- Keeps dust out of a ball screw carriage and grease in, one at each end: 6,000 a year.
- Datums: the screw axis and the end cap's outer face.
- Screw: 8 mm, right-hand 5 mm lead. Its ball groove is a gothic arch of 0.82 mm radius on an 8.2 mm pitch circle. At the cap's face the groove stands 198 degrees anticlockwise from the right, seen from outside.
- Rail: channel 24.2 mm wide, floor 8.5 below the axis. Its 2 mm ball grooves are centred 11.8 to each side, 3.5 below the axis. Along the bottom of each runs a slot for a retainer wire, 0.8 wide and 1.8 deep from the groove's centre.
- Cap: two bosses, 4.4 across and 1.2 high, stand 8 to each side, 3 above the axis. A steel plate is screwed down on them. Two retainer wires lie 0.1 proud of the cap and need holding down.
- Motion: 500 mm/s along the rail, with the screw at 6,000 rpm.
- Surroundings: indoor dust and lithium grease, no liquids.

Three surfaces have to be swept at once: the screw's land, its helical groove and the two rail grooves. One rubber sheet does it, with lips and a tooth. Nitrile withstands the grease, and compression moulding forms the helical tooth along with the rest.

- **Thickness, 1.2 mm:** equal to the bosses' height, so the steel plate seats on them and the screws don't crush the rubber. The sheet still presses on the retainer wires. Its 4.6 mm holes clear the bosses.
- **Screw lip:** 7.76 mm bore, which presses 0.12 mm on the land. A bevel 0.8 mm deep thins it to a 0.4 mm band, to limit drag at 6,000 rpm.
- **Tooth:** it has the groove's own section and lead, so it fills the groove without added squeeze.
- **Rail lips:** they widen from 1.7 to 2.24 mm, so only the outer 0.5 mm presses, by up to 0.12 mm. They sweep the flanks that the balls run on; the wire's slot stays open, 0.8 mm wide and 0.7 mm deep.
- **Outline, 23 x 13.5 mm:** 0.6 mm clear of the channel's walls and 1 mm above its floor, so that only lips and tooth rub.

The part in FreeCAD (millimetres):

```python
"""Wiper. x runs across the rail, y up from the rail's base and z outward from the end cap's outer face.
The screw axis is at x = 0, y = 13.5."""

import math
import FreeCAD as App
import Part
from FreeCAD import Vector

GUIDE_BALL = 2
RACE_Y, RACE_Z = 11.8, 10
RACES = [(-RACE_Y, RACE_Z), (RACE_Y, RACE_Z)]
AXIS_Z, SCREW_D, LEAD = 13.5, 8, 5
PITCH_R = 4.1
TURNS = 2.5
GROOVE_R, GROOVE_FLANK = 0.82, 0.76  # the gothic arch in a plane through the axis, where the lead widens it
TRACK_X = TURNS * LEAD / 2
BLOCK_L = 33
BLOCK_W = 23
BLOCK_BOTTOM = 6
END_TOP, END_CORNER = 19.5, 1  # the outline, the same as the end cap's
CAP_HOLES = [(-8, 16.5), (8, 16.5)]
GUIDE_T = 1
CAP_T = 4
WIPER_T = 1.2
LIP_D = 1.7
WIPER_LIP = 0.8
WIPER_SQUEEZE = 0.12
CAP_BOSS = 4.4
WIPER_X = BLOCK_L / 2 + GUIDE_T + CAP_T


def gothic_arch(flank, radius):
    """Four arcs round a ball: they touch it at 45 degrees, flank from its centre, and leave it no play."""
    shift = (radius - flank) / math.sqrt(2)
    tip = math.sqrt(radius**2 - shift**2) - shift
    tips = [Vector(tip, 0, 0), Vector(0, 0, -tip), Vector(-tip, 0, 0), Vector(0, 0, tip)]
    arcs = []
    for start, end in zip(tips, tips[1:] + tips[:1]):
        middle = (start + end) * (flank / (tip * math.sqrt(2)))
        arcs.append(Part.Arc(start, middle, end).toShape())
    return Part.Wire(arcs)


def ball_groove(start):
    """A turn of the right-hand groove about the z axis, which crosses +x at start."""
    path = Part.Wire(Part.makeHelix(LEAD, LEAD, PITCH_R))
    section = gothic_arch(GROOVE_FLANK, GROOVE_R).translated(Vector(PITCH_R, 0, 0))
    turn = path.makePipeShell([section], True, True)
    return turn.translated(Vector(0, 0, start))


def end_plate(hole, screw_hole, thickness):
    plate = Part.makeBox(BLOCK_W, END_TOP - BLOCK_BOTTOM, thickness, Vector(-BLOCK_W / 2, BLOCK_BOTTOM, 0))
    corners = [e for e in plate.Edges if e.BoundBox.ZLength > thickness / 2]
    plate = plate.makeFillet(END_CORNER, corners)
    plate = plate.cut(Part.makeCylinder(hole / 2, thickness, Vector(0, AXIS_Z, 0)))
    for x, y in CAP_HOLES:
        plate = plate.cut(Part.makeCylinder(screw_hole / 2, thickness, Vector(x, y, 0)))
    return plate


lip = SCREW_D / 2 - WIPER_SQUEEZE
tooth = ball_groove(-((WIPER_X + TRACK_X) % LEAD)).translated(Vector(0, AXIS_Z, 0))

wiper = end_plate(2 * lip, CAP_BOSS + 0.2, WIPER_T)
# thin lip round the screw
wiper = wiper.cut(Part.makeCone(lip + WIPER_LIP, lip, WIPER_LIP, Vector(0, AXIS_Z, 0)))
wiper = wiper.fuse(tooth)  # it runs in the ball groove
wiper = wiper.common(Part.makeBox(BLOCK_W, 2 * END_TOP, WIPER_T, Vector(-BLOCK_W / 2, -END_TOP, 0)))
# lips that sweep the raceways
wiper = wiper.multiFuse([
    Part.makeCone(LIP_D / 2, GUIDE_BALL / 2 + WIPER_SQUEEZE, WIPER_T, Vector(x, y, 0))
    for x, y in RACES
])

result = wiper.removeSplitter()
Part.show(result)
```
